On a driverless pallet stacker, two legs reach under the forks, and this part holds the load-wheel bogie at a leg's end, one on each side of the leg. Take the bogie pin's axis as datum: the leg is 120 mm wide, spans from 24 mm below the axis to 26 mm above it, and stops 100 mm short of it. The bogie between the two parts is 118 mm wide, rocks 3° each way on a 20 mm pin and brings up to 7 kN, shared equally.

The axis is 46 mm above a dusty concrete floor, and 20 mm must stay clear. With the forks down, their side walls stand 85 mm from the leg's middle, of which the pin's ends need 6 mm, and their top plate is 34 mm above the axis. On the side toward the truck's middle, a cable conduit in the fork's corner comes within 76.5 mm of the leg's middle, 14 to 22 mm above the axis. The yearly need is 480.

Each cheek is a short cantilever: 3.5 kN acts 100 mm beyond the leg's end. In 12 mm S355 plate, 50 mm high like the leg, that gives 350,000 / 5,000 = 70 MPa. The outer face then lies 72 mm from the leg's middle, which leaves at least 7 mm between the pin's ends and the fork wall, and 4.5 mm between the plate and the conduit.

The outline is laser-cut; the plate overlaps the leg's side by 140 mm and is welded to it. Over the last 40 mm the plate tapers from 50 to 22 mm high, so that its stiffness fades before the weld ends. Its long edges lie flush with the leg's and give a fillet no corner, so the fillets, with a 4 mm throat, run across the leg's end and round the taper. The taper's weld is centred 120 mm behind the leg's end, so the fillet across that end carries 3.5 × 220 / 120 = 6.4 kN, or 6,400 / (50 × 4) = 32 MPa. The free end runs 80 mm past the pin, with 18 mm corner radii.

The laser cuts the bore to 18 mm, not to the finished 20 mm that is drawn. It is drilled out and reamed to 20 mm in line with its partner after welding, because weld shrinkage would otherwise set the two bores askew and bind the pin.

The part in FreeCAD (millimetres):

```python
"""Leg cheek."""

import math

import FreeCAD as App
import Part
from FreeCAD import Vector

FLOOR_GAP = 22
BEARING_BORE = 20
LEG_H = 50
LEG_CHEEK_T = 12
BOGIE_Z = 46


def outline(points):
    """A polygon; a third number rounds that corner."""
    corners = [Vector(p[0], p[1], 0) for p in points]
    bends = []
    for i, p in enumerate(points):
        corner = corners[i]
        if len(p) == 2:
            bends.append([corner])
            continue
        r = p[2]
        back = (corners[i - 1] - corner).normalize()
        ahead = (corners[(i + 1) % len(corners)] - corner).normalize()
        half = back.getAngle(ahead) / 2
        start = corner + back * (r / math.tan(half))
        middle = corner + (back + ahead).normalize() * (r / math.sin(half) - r)
        end = corner + ahead * (r / math.tan(half))
        bends.append([start, middle, end])
    edges = []
    for i, bend in enumerate(bends):
        edges.append(Part.LineSegment(bends[i - 1][-1], bend[0]).toShape())
        if len(bend) == 3:
            edges.append(Part.Arc(*bend).toShape())
    return Part.Face(Part.Wire(edges))


LEG_TOP = FLOOR_GAP + LEG_H


def make_leg_cheek():
    low, high = FLOOR_GAP - BOGIE_Z, LEG_TOP - BOGIE_Z
    profile = outline([(-240, low + 14, 3), (-200, low), (80, low, 18), (80, high, 18), (-200, high), (-240, high - 14, 3)])
    part = profile.extrude(Vector(0, 0, LEG_CHEEK_T))
    return part.cut(Part.makeCylinder(BEARING_BORE / 2, 100, Vector(0, 0, -50)))


result = make_leg_cheek()
Part.show(result)
```
